- Insulates a live brush holder from the earthed steel deck of a welding turntable. Datum: deck top.
- Deck: 16 mm thick, with a 50 mm hole at 215 mm from the turntable's axis. Two M5 threads lie 34 mm to each side of the hole's centre, at right angles to the radius.
- Holder: a 32 mm round shank from below, with M32 x 1.5 over its top 14 mm. Its shoulder, 41 mm across flats, stops 30 mm below datum, and its end is at 22 mm.
- A copper track turns overhead, at 25 mm.
- Screws sweep past inside 180 mm radius; a fixed guard begins at 246 mm.
- Load: 20 N from the brush's spring, plus the holder's tightening.
- Conductive brush dust settles on everything.
- 800 a year.

Dust is the real enemy here, so the shape is about the path along the surface. Above the deck I cut a 40 mm neck under a 52 mm shed, which keeps its own underside and the neck partly sheltered. From the holder over the shed and down to the M5 heads is about 42 mm. Below the deck the shank runs on for 14 mm, which leaves about 14 mm to the holder's shoulder.

Phenolic laminate insulates, stands the heat near a weld and takes a thread, so the holder screws straight into the top 14 mm. Below that the bore is 33 mm and clears the shank.

The flange is 80 mm long for the two M5, but milled to 54 mm across. It then lies between 188 and, at its corners, 244 mm radius: 8 mm from the sweeping screws and 2 mm from the guard. The top stays 3 mm under the track.

The part in OpenSCAD (millimetres):

```openscad
// Holder bush.

$fn = 192;

CLEAR = [[3, 3.4], [4, 4.5], [5, 5.5], [6, 6.6], [8, 9], [10, 11], [14, 15]];
LEAD = 0.5;  // lead-in of holes and small spigots
BIG_LEAD = 1;
TUBE_H = 100;
FOOT_T = 20;
PAD_T = 16;
BASE_T = 16;
BODY_H = 450;
TOP_T = 16;
Z_PAD = FOOT_T + TUBE_H;
Z_BASE = Z_PAD + PAD_T;
Z_BODY = Z_BASE + BASE_T;
Z_TOP = Z_BODY + BODY_H;
Z_DECK = Z_TOP + TOP_T;
Z_TABLE = 665;
eps = 0.01;

function polar(r, angle) = [r * cos(angle), r * sin(angle)];

// Evenly spaced places on a pitch circle.
function circle_of(d, count, start = 0) =
    [for (k = [0 : count - 1]) polar(d / 2, start + k * 360 / count)];

TABLE_T = 16;
Z_UNDERSIDE = Z_TABLE - TABLE_T;
CONTACT_T = 6;
Z_CONTACT = Z_UNDERSIDE - CONTACT_T;
BRUSH_OUT = 3;
BUSH_D = 50;
BUSH_L = 30;
BUSH_FLANGE_D = 80;
BUSH_FLANGE_T = 5;
BUSH_PLAY = 0.5;
BUSH_BORE = 33;
BUSH_FLANGE_W = 54;  // across two flats, which clear the guard and the sweeping screws
// the shed partly shelters the neck and its own underside from brush dust
BUSH_NECK_D = 40;
BUSH_SHED_D = 52;
BUSH_SHED_T = 4;
BUSH_H = Z_CONTACT - BRUSH_OUT - Z_DECK;
BUSH_M = 5;
BUSH_SCREWS = circle_of(68, 2, 90);
HOLDER_D = 32;
HOLDER_THREAD_L = 14;
HOLDER_H = BUSH_L + BUSH_H;
BUSH_R = (BUSH_D - BUSH_PLAY) / 2;

// Half sections, each listed in order around the profile.
BUSH_LOWER_OUTSIDE = [
    [BUSH_FLANGE_D / 2, 0],
    [BUSH_R, 0],
    [BUSH_R, BIG_LEAD - BUSH_L],
    [BUSH_R - BIG_LEAD, -BUSH_L]
];
BUSH_UPPER_OUTSIDE = [
    [BUSH_SHED_D / 2 - BIG_LEAD, BUSH_H],
    [BUSH_SHED_D / 2, BUSH_H - BIG_LEAD],
    [BUSH_SHED_D / 2, BUSH_H - BUSH_SHED_T],
    [BUSH_NECK_D / 2, BUSH_H - BUSH_SHED_T],
    [BUSH_NECK_D / 2, BUSH_FLANGE_T],
    [BUSH_FLANGE_D / 2, BUSH_FLANGE_T]
];
BUSH_INSIDE = [
    [BUSH_BORE / 2 + LEAD, -BUSH_L],
    [BUSH_BORE / 2, LEAD - BUSH_L],
    [BUSH_BORE / 2, BUSH_H - HOLDER_THREAD_L],
    [HOLDER_D / 2, BUSH_H - HOLDER_THREAD_L + LEAD],
    [HOLDER_D / 2, BUSH_H]
];

module bush() {
    difference() {
        intersection() {
            rotate_extrude()
                polygon(concat(BUSH_INSIDE, BUSH_UPPER_OUTSIDE, BUSH_LOWER_OUTSIDE));
            cube([BUSH_FLANGE_W, 2 * BUSH_FLANGE_D, 2 * HOLDER_H], center = true);
        }
        for (p = BUSH_SCREWS)
            translate([p[0], p[1], -eps])
                cylinder(d = lookup(BUSH_M, CLEAR), h = BUSH_FLANGE_T + 2 * eps);
    }
}

bush();
```
